- The core of a belt unit that presses on cartons from above: it ties the two side plates together and guides a sprung shoe.
- Datum: drive roller axis, mid-width; y along the belt, z toward the carton.
- Side plates: 76 mm apart, M5 screws at y = 35 and 189, z = 0.
- Rollers: 24 mm across at y = 0 and 217; the second can move 5 mm inward.
- Two strands, 24 mm wide, centred at x = ±21. Their return run passes at z = −11.
- Shoe: its back rests at z = 11 and rises 4 mm. It hangs on two pins at (0, 45) and (0, 85), in flanged bushes of 10 mm outside diameter. The pin heads are 12 mm hexagons.
- Two springs, 9 mm across and 23 mm free, at (±21, 65), must give about 10 N each at 14 mm length.
- A hood stands on M4 posts at (0, 24) and (0, 105).
- 60 a year, indoors.

One milled aluminium block does all of this: 76 mm wide, 185 mm long and 15 mm thick. The width sets the distance between the side plates. Each side has two M5 threads, 13 mm deep, on the roller axis.

It runs from y = 14 to 199. That leaves 2 mm at the drive roller, and 1 mm at the idler when that is drawn in. Its back is at z = −8, 3 mm from the returning strands. Its other face is at z = 7, so the shoe meets it after exactly 4 mm and needs no separate stop.

The bush seats are reamed through at 10 mm. They and the hood's threads lie on the middle line, where the 18 mm gap between the strands has room for pin heads and posts.

The springs sit in 10 mm pockets, 10 mm deep. With the 4 mm gap this gives the 14 mm fitted length, and 5 mm of metal remains behind them.

CAD program (FreeCAD, mm):

```python
"""Top bed. It lies upside down, with the bushes and springs of the shoe."""

import FreeCAD as App
import Part
from FreeCAD import Vector

SHOE_PINS = [(0, 45), (0, 85)]
SHOE_SPRINGS = [(-21, 65), (21, 65)]
COIL_D = 9
COIL_POCKET = 10
REAR = 38
BED_Z = (-8, 7)
BED_START = 14
BED_SHORT = 18

length = 217
front = -REAR
side_screws = (35, length - 28)

HOOD_POSTS = [(0, 24), (0, 105)]
BUSH_D = 10
PITCH = {3: 0.5, 4: 0.7, 5: 0.8, 6: 1, 8: 1.25, 12: 1.75, 16: 2}
X = Vector(1, 0, 0)
Z = Vector(0, 0, 1)


def block(x0, x1, y0, y1, z0, z1):
    return Part.makeBox(x1 - x0, y1 - y0, z1 - z0, Vector(x0, y0, z0))


def drill(shape, spots, into, d, depth):
    return shape.cut([Part.makeCylinder(d / 2, depth, Vector(*p), into) for p in spots])


def tap(shape, spots, into, m, depth):
    """A blind thread, with its tap drill three pitches deeper."""
    shape = drill(shape, spots, into, m, depth)
    return drill(shape, spots, into, m - PITCH[m], depth + round(3 * PITCH[m] + 0.4))


def at_z(z, spots):
    return [(x, y, z) for x, y in spots]


body = block(front, REAR, BED_START, length - BED_SHORT, *BED_Z)
body = tap(body, [(front, y, 0) for y in side_screws], X, 5, 13)
body = tap(body, [(REAR, y, 0) for y in side_screws], -X, 5, 13)
body = drill(body, at_z(BED_Z[0], HOOD_POSTS), Z, 4, BED_Z[1] - BED_Z[0])
body = drill(body, at_z(BED_Z[0], SHOE_PINS), Z, BUSH_D, BED_Z[1] - BED_Z[0])
body = drill(body, at_z(BED_Z[1], SHOE_SPRINGS), -Z, COIL_D + 1, COIL_POCKET)

result = body.removeSplitter()
Part.show(result)
```
